A cradle tips a wafer cassette through 90°. This arm is the left of two that lie level to receive the cassette's feet. Datum: middle of the tilt axis, cradle upright; x toward the tool, y left, z up.

- It stands on a foot at z 26, with M3 screws at (x, y) = (-12, 86) and (-3, 86), and M4 at (6, 85) and (17, 85).
- Two pads screw to a face at x -13, centred at y 73.5, z 68.5 and 149.5, each by two M3 screws 20 apart in z.
- The cassette's feet slide in toward x -13 and are guided sideways at y 81. Operators may arrive 5 mm off line.
- On the outer face, y 89: a 6 mm pivot pin at (x, z) = (-8.5, 49.5), with M3 screws 9.5 above and below it; a damper holder's M4 screws at (-4, 103) and (11, 103); a marker's M3 screws at (-8, 208.5) and (7, 208.5).
- Lying back, the table is 29 mm below the axis.
- Loads: 10 N of cassette, 50 N from a hand at the tip.

The cassette needs a floor and a side wall, so the arm is an angle. I mill it from aluminium 6061-T6, which gives the two legs different thicknesses and keeps them square; a folded sheet could not. It is anodised black.

The web under the pads is 4 mm thick, enough for eight turns of M3. The flange is 8 mm: it grips the pivot pin, gives the damper's M4 threads their length, and keeps the marker's threads from breaking through to the cassette's side.

A chamfer along the flange's edge, 5 mm wide at 30°, gathers a cassette that arrives off line. The arm's back is at x -17, so it lies 12 mm above the table.

A sideways 50 N at the tip bends the root by less than 50 × 188 / (4 × 27² / 6) = 19 MPa, which counts the web alone. The flange narrows near the tip.

CAD program (FreeCAD, mm):

```python
"""Left arm. An angle: the cassette's foot stands on the web's pads, and the flange leads it in and guides it."""

import math
import FreeCAD as App
import Part
from FreeCAD import Vector

UP = Vector(0, 0, 1)
RIGHT = Vector(0, -1, 0)
BACK = Vector(1, 0, 0)
PITCH = {3: 0.5, 4: 0.7, 5: 0.8, 6: 1, 8: 1.25, 10: 1.5}  # metric coarse threads
TIGHT = 0.02
LEAD_ANGLE = 30
FOOT_X = (-17, 24)
FOOT_TOP = 26
FOOT_HOLES = [(6, 85), (17, 85)]
ARM_X, ARM_Y, ARM_TOP, ARM_WEB, ARM_FLANGE, ARM_LEAD = (FOOT_X[0], 28), (62, 89), 214, 4, 8, 5  # the arms lie level at full tilt, and take the cassette from the operator
ARM_SHOULDER_Z, ARM_SHOULDER_R, ARM_NECK_X, ARM_NECK_R = (187, 200), 28, 15, 7
ARM_HOLES = [(-12, 86), (-3, 86)]
PAD_Y = 73.5
PAD_Z = (68.5, 149.5)
PAD_PITCH = 20
TAB_X = -0.5
TAB_Z = 208.5
TAB_PITCH = 15
LEVER_AT = (-8.5, 49.5)
LEVER_PIN_D = 6
KEEPER_PITCH = 19
DAMPER_X = 33
HOLDER_Z = 95
HOLDER_H = 16
HOLDER_HOLES = (-37, -22)
LEAD_RUN = 1 / math.tan(math.radians(LEAD_ANGLE))  # depth of a lead-in for each millimetre of its width


def grid(middles, du, dv):
    return [(u + a, v + b) for u, v in middles for a in sorted({-du / 2, du / 2}) for b in sorted({-dv / 2, dv / 2})]


def on_x(x, pairs):
    return [Vector(x, y, z) for y, z in pairs]


def on_y(y, pairs):
    return [Vector(x, y, z) for x, z in pairs]


def on_z(z, pairs):
    return [Vector(x, y, z) for x, y in pairs]


def prism(points, along):
    """The closed polygon through the points, extruded along a vector."""
    return Part.Face(Part.makePolygon(points + points[:1])).extrude(along)


def block(xs, ys, zs):
    return Part.makeBox(xs[1] - xs[0], ys[1] - ys[0], zs[1] - zs[0], Vector(xs[0], ys[0], zs[0]))


def holes(shape, points, way, d, depth):
    for p in points:
        shape = shape.cut(Part.makeCylinder(d / 2, depth, p, way))
    return shape


def blind_threads(shape, points, way, m, engaged):
    """Tapped 1.5 pitches past the screw's tip, and drilled 1.5 further."""
    shape = holes(shape, points, way, m, engaged + 1.5 * PITCH[m])
    return holes(shape, points, way, m - PITCH[m], engaged + 3 * PITCH[m])


edge, inside = ARM_X[1], ARM_Y[1] - ARM_FLANGE
shoulder = [(edge, ARM_SHOULDER_Z[0], ARM_SHOULDER_R), (ARM_NECK_X, ARM_SHOULDER_Z[1], ARM_NECK_R)]
corners = [(ARM_X[0], FOOT_TOP), (edge, FOOT_TOP), *[(x, z) for x, z, r in shoulder], (ARM_NECK_X, ARM_TOP), (ARM_X[0], ARM_TOP)]
arm = prism(on_y(ARM_Y[1], corners), RIGHT * (ARM_Y[1] - ARM_Y[0]))
for x, z, r in shoulder:
    middle = Vector(x, sum(ARM_Y) / 2, z)
    arm = arm.makeFillet(r, [e for e in arm.Edges if (e.CenterOfMass - middle).Length < 1e-4])
arm = arm.cut(block((ARM_X[0] + ARM_WEB, edge), (ARM_Y[0], inside), (FOOT_TOP, ARM_TOP)))
arm = arm.cut(prism(on_z(0, [(edge - ARM_LEAD * LEAD_RUN, inside), (edge, inside), (edge, inside + ARM_LEAD)]), UP * ARM_TOP))  # lead-in
arm = blind_threads(arm, on_z(FOOT_TOP, ARM_HOLES), UP, 3, 7.5)
arm = blind_threads(arm, on_z(FOOT_TOP, FOOT_HOLES), UP, 4, 8)
arm = holes(arm, on_x(ARM_X[0], grid([(PAD_Y, z) for z in PAD_Z], 0, PAD_PITCH)), BACK, 3, ARM_WEB)
arm = blind_threads(arm, on_y(ARM_Y[1], grid([(TAB_X, TAB_Z)], TAB_PITCH, 0)), RIGHT, 3, 5)
arm = blind_threads(arm, on_y(ARM_Y[1], grid([LEVER_AT], 0, KEEPER_PITCH)), RIGHT, 3, 4)
arm = holes(arm, on_y(ARM_Y[1], [LEVER_AT]), RIGHT, LEVER_PIN_D - TIGHT, ARM_FLANGE)
arm = holes(arm, on_y(ARM_Y[1], [(DAMPER_X + x, HOLDER_Z + HOLDER_H / 2) for x in HOLDER_HOLES]), RIGHT, 4, ARM_FLANGE)

result = arm.removeSplitter()
Part.show(result)
```
